This part closes the open side of a robot's elbow against spray and dust, 120 a year. With the elbow axis as datum, x forward and z up, the casting's rim has a radius of 104 mm and continues forward to about 205 mm between z = −8 and 116, where the side of the neck stands up beside it; below z = −8 the front of the round part is cut flat at x = 97. M4 threads lie at radius 96 mm at 130°, 180°, 230°, 280° and 330°, and at (140, −2.5), (196, −2.5), (196, 108), (100, 108) and (10, 108). A 100 mm square motor on the axis stands out through it, a lead with a 19 mm plug passes at (−72, −11.5), two sockets with flatted M20 threads sit at (29, −70) and (−8, −73), and two M6 posts at (−72, ±45), whose screws must lie flush inside, carry the end of a cable conduit.

All the work lies in the outline and the openings, so this is a flat blank, laser cut from 5052 sheet. The flush M6 screws set the thickness: their countersinks are 3.4 mm deep, and 4 mm sheet holds them.

The edge follows the rim 2 mm inside it on the round part, with a rectangle added in front. Below the rectangle it is cut off at x = 97, flush with the casting's flat, and its top edge at z = 115 stays 1 mm clear of the neck. The motor's opening is 104 mm square, which leaves 2 mm all round for a soft seal, and its corners follow the grooves in the motor's case.

The lead's hole is 21 mm, so its 19 mm plug passes before a split grommet fills it. The socket holes are 20.3 mm with a flat, which keeps a socket from turning while its nut is tightened. Between motor opening and lead hole, 9.5 mm of sheet remain.

The part in build123d (millimetres):

```python
"""Elbow cover."""

import math
from dataclasses import dataclass
from build123d import *

X, Y, Z = Vector(1, 0, 0), Vector(0, 1, 0), Vector(0, 0, 1)
CUT = Mode.SUBTRACT
SLIP = 0.04  # what a spigot is under its bore
REAM = 0.2  # what a drill leaves for the reamer
PITCH = {3: 0.5, 4: 0.7, 5: 0.8, 6: 1.0, 8: 1.25, 10: 1.5, 12: 1.75, 20: 1.5}
TAP_DRILL = {3: 2.5, 4: 3.3, 5: 4.2, 6: 5.0, 8: 6.8, 10: 8.5, 12: 10.2, 20: 18.5}
CLEAR = {4: 4.5, 5: 5.5, 6: 6.6, 8: 9, 10: 11, 12: 13.5}
HEAD = {4: 7, 5: 8.5, 6: 10, 8: 13, 10: 16, 12: 18}  # ISO 4762
SUNK_HEAD = {4: 9, 5: 11.2, 6: 13.4}  # ISO 10642
KEYS = {10: (3, 1.4), 11: (4, 1.8), 14: (5, 2.3), 19: (6, 2.8), 24: (8, 3.3)}  # DIN 6885: width, depth in the hub
MOTOR_PILOT_L = {130: 3.5, 95: 3, 80: 3, 60: 2.5}  # IEC 60072, by the pilot's diameter
RUN_OUT = 3.5  # pitches drilled beyond a blind thread
POINT = 0.18  # height of a 140 degree drill point, in diameters


def polar(r, angle):
    return r * math.cos(math.radians(angle)), r * math.sin(math.radians(angle))


def spaced(count, first=0):
    return [first + 360 * k / count for k in range(count)]


def around(centre, axis, r, angles):
    """Points on a circle about X (from y to z), Y (from x to z) or Z (from x to y)."""
    u, v = (Y, Z) if axis == X else (X, Z) if axis == Y else (X, Y)
    return [Vector(centre) + u * a + v * b for a, b in (polar(r, angle) for angle in angles)]


def moved(points, by):
    return [Vector(p) + by for p in points]


def rod(at, way, d, start, end):
    return Solid.make_cylinder(d / 2, end - start, Plane(Vector(at) + way * start, z_dir=way))


def cone(at, way, d0, d1, start, end):
    return Solid.make_cone(d0 / 2, d1 / 2, end - start, Plane(Vector(at) + way * start, z_dir=way))


def block(x0, x1, y0, y1, z0, z1):
    return Solid.make_box(x1 - x0, y1 - y0, z1 - z0, Plane((x0, y0, z0)))


def turned(profile, at=(0, 0, 0), way=Z):
    """A body of revolution from (diameter, height) corners."""
    outline = Wire.make_polygon([(d / 2, 0, h) for d, h in profile])
    return Solid.revolve(Face(outline), 360, Axis.Z).moved(Plane(at, z_dir=way).location)


def rounded_outline(plane, w, h, r):
    flat = Wire.make_rect(w, h)
    return plane * flat.fillet_2d(min(r, min(w, h) / 2 - 0.01), flat.vertices())


@dataclass
class Holes:
    """Equal holes that enter at the points "at", against the direction "out".
    kind: "through", "blind", "tap" (blind), "tap through", "ream" (blind, H7), "ream through", "seat" (flat, cleared over depth above the point) or "sink"."""
    at: list
    out: Vector
    d: float
    depth: float
    kind: str = "through"

    def solids(self):
        r, deep = self.d, -self.depth
        if self.kind == "seat":
            return [rod(p, self.out, r, 0, self.depth) for p in self.at]
        if self.kind == "sink":
            return [cone(p, self.out, 0.01, r + 1, -r / 2, 0.5) for p in self.at]
        if self.kind == "blind":
            return [turned([(0, 1), (r, 1), (r, deep), (0, deep - POINT * r)], p, self.out) for p in self.at]
        if self.kind in ("tap", "ream"):
            core, end = (TAP_DRILL[r], deep - RUN_OUT * PITCH[r]) if self.kind == "tap" else (r - REAM, deep - 1)
            shape = [(0, 1), (r, 1), (r, deep), (core, deep), (core, end), (0, end - POINT * core)]
            return [turned(shape, p, self.out) for p in self.at]
        return [rod(p, self.out, r, deep - 0.5, 1) for p in self.at]

    def from_behind(self):
        """The same through holes, entered from their other end."""
        return Holes(moved(self.at, self.out * -self.depth), -self.out, self.d, self.depth, self.kind)

    def threads(self):
        """The entries for a bought unit's tapped holes."""
        return [{"male": False, "d": self.d, "pitch": PITCH[self.d], "from": list(p), "to": list(p - self.out * self.depth)} for p in self.at]


@dataclass
class Bore:
    """A round seat or, with no depth, a faced circle. cored: the hole that is there before; above: metal over the mouth; ramp: the lead-in's angle to the axis."""
    at: tuple
    out: Vector
    d: float
    depth: float = 0
    cored: float = 0
    above: float = 0
    lead: float = 0
    ramp: float = 45

    @property
    def lead_depth(self):
        return self.lead / math.tan(math.radians(self.ramp))

    def solids(self):
        mouth = [(self.d + 2 * self.lead, self.above + 0.5), (self.d + 2 * self.lead, 0), (self.d, -self.lead_depth)] if self.lead else [(self.d, self.above + 0.5)]
        return [turned([(0, self.above + 0.5), *mouth, (self.d, -self.depth), (0, -self.depth)], self.at, self.out)]


def machine(*features):
    """Takes the features out of the part being built."""
    add([solid for feature in features for solid in feature.solids()], mode=CUT, clean=False)


ELBOW_R = 104
ELBOW_BACK = 62
DRUM_FLAT = 97
COVER_SCREWS = [Vector(x, ELBOW_BACK, z) for x, z in (polar(96, 130), polar(96, 180), polar(96, 230), polar(96, 280), polar(96, 330), (140, -2.5), (196, -2.5), (196, 108), (100, 108), (10, 108))]
SHAFT_SHOULDER = 5  # how far a pinion stands off its motor's flange


def shaft_of(profile, bore=0):
    return turned([(bore, profile[0][1]), *profile, (bore, profile[-1][1])])


COVER_SOCKETS, COVER_SOCKET_THREAD, SOCKET_FLAT = {4: (29, -70), 5: (-8, -73)}, 20, 0.7  # where the leads of J5 and J6 are parted, in the elbow's cover
COVER_SHEET, COVER_GAP, GROMMET_X, GROMMET_Z, GROMMET_HOLE = 4, 2, -72, -11.5, 21  # the elbow's cover; the J4 motor's plug passes the grommet's hole
STANDOFF_R = 45
COVER_SINKS = Holes([Vector(GROMMET_X, side * STANDOFF_R, COVER_SHEET) for side in (-1, 1)], Z, SUNK_HEAD[6], 0, "sink")


def drilled_sheet(outline, thickness, *cut_outs):
    with BuildPart() as sheet:
        with BuildSketch():
            add(outline)
            for cut_out in cut_outs:
                add(cut_out, mode=CUT)
        extrude(amount=thickness)
    return sheet.part


def discs(points, d):
    return [Face(Wire.make_circle(d / 2, Plane((u, v, 0)))) for u, v in points]


def pad(w, h, r, at=(0, 0)):
    return Face(rounded_outline(Plane((*at, 0)), w, h, r))


def flat_points(holes):
    return [(p.X, p.Y) for p in holes.at]


def socket_holes(points, thread):
    with BuildSketch() as cut_out:
        Circle((thread + 0.3) / 2)
        split(bisect_by=Plane.XZ.offset(SOCKET_FLAT - thread / 2))
    return [Pos(at) * cut_out.face() for at in points]


def elbow_lid(thickness, *cut_outs):
    """Drawn as seen from inside the elbow, so that its x and y are the elbow's x and z. Its outer face is z = 0, its inner face z = thickness."""
    with BuildSketch() as outline:
        Circle(ELBOW_R - 2)
        with Locations((DRUM_FLAT, 0)):
            Rectangle(20, 2 * ELBOW_R, align=(Align.MIN, Align.CENTER), mode=CUT)
        add(pad(202, 123, 6, (102, 53.5)))
    return drilled_sheet(outline.sketch, thickness, discs([(p.X, p.Z) for p in COVER_SCREWS], CLEAR[4]), discs([(GROMMET_X, GROMMET_Z)], GROMMET_HOLE),
                         socket_holes(COVER_SOCKETS.values(), COVER_SOCKET_THREAD), J3_MOTOR.section(COVER_GAP), *cut_outs)


@dataclass
class Motor:
    """A servo motor with brake and encoder. Its flange lies on z = 0, its shaft points to +z, its socket stands on +x of the rear cap."""
    name: str
    frame: float
    pilot: float
    bolt_r: float
    screw: int
    flange: float
    body: float
    cap_d: float
    length: float
    shaft: int
    shoulder: float
    shaft_end: float
    key_length: float
    end_screw: int
    grams: int
    plug: int
    rearward: bool = False

    @property
    def socket_z(self):
        return -self.length + (0 if self.rearward else 2)

    @property
    def socket(self):
        half = self.plug / 2 + 2.5
        way = -Z if self.rearward else Y
        return Plane(Vector(self.cap_d / 2 + half - 1, 0, self.socket_z + half) + way * half, x_dir=X, z_dir=way)

    def section(self, gap=0):
        """A square with its corners grooved for the flange's screws."""
        corner = self.frame / 2 - self.bolt_r / math.sqrt(2) + HEAD[self.screw] / 2 + 1.5
        half = self.frame / 2 + gap
        quarter = [(half, half - corner), (half - 0.7 * corner, half - corner), (half - corner, half - 0.7 * corner), (half - corner, half)]
        return Face(Wire.make_polygon([Vector(x, y).rotate(Axis.Z, turn) for turn in spaced(4) for x, y in quarter]))

    @property
    def bolts(self):
        return around((0, 0, -self.flange), Z, self.bolt_r, spaced(4, 45))

    @property
    def end_thread(self):
        return Holes([Z * self.shaft_end], Z, self.end_screw, 2.6 * self.end_screw, "tap")

    def stator(self):
        nose, box = MOTOR_PILOT_L[self.pilot], self.plug + 5
        with BuildPart() as stator:
            with BuildSketch():
                Rectangle(self.frame, self.frame)
                Circle(self.bolt_r + self.screw + 1, mode=Mode.INTERSECT)
                with PolarLocations(self.bolt_r, 4, 45):
                    Circle(CLEAR[self.screw] / 2, mode=CUT)
            extrude(amount=-self.flange)
            extrude(self.section(), amount=self.body, dir=-Z)
            add(turned([(0, nose), (self.pilot - 0.6, nose), (self.pilot - SLIP, nose - 0.3), (self.pilot - SLIP, -1), (self.cap_d, -1), (self.cap_d, 2 - self.length), (self.cap_d - 4, -self.length), (0, -self.length)]))
            add(block(self.cap_d / 2 - 6, self.cap_d / 2 + box - 1, -box / 2, box / 2, self.socket_z, self.socket_z + box))
            add(shaft_of(self.core(0.1) + [(self.shaft + 4.1, nose + 1)]), mode=CUT)
            machine(Bore(self.socket.origin, self.socket.z_dir, self.plug, 8))
        return stator.part

    def core(self, gap=0):
        """The rotor inside the case: encoder disc, brake disc and magnets on one shaft."""
        d, rear = self.shaft + 4, -self.length
        steps = [(0.5 * self.cap_d, rear + 8, rear + 11), (0.68 * self.frame, 8 - self.body, 13 - self.body), (0.48 * self.frame, 24 - self.body, -18)]
        return [(d + gap, rear + 5 - gap)] + [p for wide, low, high in steps for p in ((d + gap, low - gap), (wide + 8 * gap, low - gap), (wide + 8 * gap, high + gap), (d + gap, high + gap))]

    def rotor(self):
        with BuildPart() as rotor:
            add(shaft_of(self.core() + [(self.shaft + 4, self.shoulder)] + shaft_end(self.shaft, self.shoulder, self.shaft_end)))
            add(key_on(self.shaft, self.shoulder + 1.5 + self.key_length / 2, self.key_length))
            machine(self.end_thread)
        return rotor.part


def shaft_end(d, z0, z1):
    return [(d - 0.02, z0), (d - 0.02, z1 - 0.4), (d - 0.8, z1)]


def key_on(shaft, z, length):
    w = KEYS[shaft][0]
    return Solid.extrude(Face(rounded_outline(Plane((shaft / 2 - 0.6 * w, 0, z), x_dir=Z, z_dir=X), length, w - 0.02, w / 2)), X * (0.6 * w + KEYS[shaft][1] - 0.2))


def servo(frame, torque, rpm):
    return f"servo motor, frame {frame}, {torque} N m, {rpm} rpm, 400 V, with shaft seal, 24 V brake and absolute encoder"


J3_MOTOR = Motor(servo(100, 6, 6000), 100, 95, 57.5, 8, 10, 122, 48, 152, 19, SHAFT_SHOULDER, 40, 25, 6, 5700, 23)

with BuildPart() as cover:
    add(elbow_lid(COVER_SHEET, discs(flat_points(COVER_SINKS), CLEAR[6])))
    machine(COVER_SINKS)

result = cover.part
```
